Two servo drivers sit side by side in a closed bay of a battery vehicle. There is no fan, so their heat has to leave through the steel floor plate. This part goes between drivers and floor.
- Each driver's case is 146 x 40 mm, with a screw ear for M4 at both ends, 162 mm apart. The ears are 30 mm wide and reach 88 mm from the driver's middle.
- Leave at least 10 mm between the two cases for air.
- The floor is flat, 5 mm thick, and can be tapped M4 anywhere under the part.
- A driver must come off without loosening the part from the floor.
- Room on the floor: 120 x 210 mm.
- 600 a year.

The part has to spread heat and hold threads, so it is a plain plate of 5 mm 5052-H32 aluminium, laser-cut and left bare, since paint would sit in the heat's way.

At 106 x 190 mm it has about 20,000 mm² against the floor, while the two cases cover 11,700. The heat therefore crosses into the steel over 1.7 times the area.

The drivers stand 52 mm apart, which leaves 12 mm of air between the cases. Their four M4 threads are in the plate itself, so a driver unscrews on its own. Four separate holes fix the plate to the floor, on a 93 x 176 mm pattern near the corners. There the screw heads clear the drivers' ears by about 2 mm, so nothing has to be countersunk. Corners are rounded to 5 mm.

The part in FreeCAD (millimetres):

```python
"""Driver panel."""

import math
import FreeCAD as App
import Part
from FreeCAD import Vector


def sin(degrees):
    return math.sin(math.radians(degrees))


def cos(degrees):
    return math.cos(math.radians(degrees))


def corners(dx, dy, centre=(0, 0)):
    return [(centre[0] + a * dx / 2, centre[1] + b * dy / 2) for a in (1, -1) for b in (1, -1)]


SIDES = (1, -1)  # the two ends of a case
CLEAR = {3: 3.4, 4: 4.5, 5: 5.5, 6: 6.6, 8: 9, 10: 11, 12: 13.5}
DRIVER_PANEL_SIZE = (106, 190, 5)
DRIVER_PANEL_HOLES = corners(93, 176)
DRIVER_X = (-26, 26)
EAR = 8
UNITS = {  # case length, width and height; each has a screw ear at both ends
    "Servo driver": (146, 40, 84), "Converter": (90, 64, 36), "Isolator": (52, 52, 88), "Fuse holder": (70, 30, 30), "Contactor": (46, 46, 56),
    "Control fuse": (36, 20, 26), "Distribution block": (110, 50, 32), "Safety controller": (110, 70, 60), "Navigation controller": (140, 84, 54),
    "Brake chopper": (76, 64, 80), "Charge diode": (60, 34, 30), "Charge fuse": (50, 24, 26), "Chopper fuse": (50, 24, 26)}


def holes(shape, points, d):
    length = DRIVER_PANEL_SIZE[2] + 2
    return shape.cut([Part.makeCylinder(d / 2, length, Vector(x, y, -1)) for x, y in points])


def ear_holes(name):
    return [(s * (UNITS[name][0] / 2 + EAR), 0) for s in SIDES]


def moved(points, x, y, heading=0):
    return [(x + u * cos(heading) - v * sin(heading), y + u * sin(heading) + v * cos(heading)) for u, v in points]


DRIVER_EARS = [p for x in DRIVER_X for p in moved(ear_holes("Servo driver"), x, 0, 90)]

width, height, thickness = DRIVER_PANEL_SIZE
part = Part.makeBox(width, height, thickness, Vector(-width / 2, -height / 2, 0))
part = part.makeFillet(5, [e for e in part.Edges if e.BoundBox.ZLength > thickness / 2])
part = holes(part, DRIVER_PANEL_HOLES, CLEAR[4])
part = holes(part, DRIVER_EARS, 4)

result = part
Part.show(result)
```
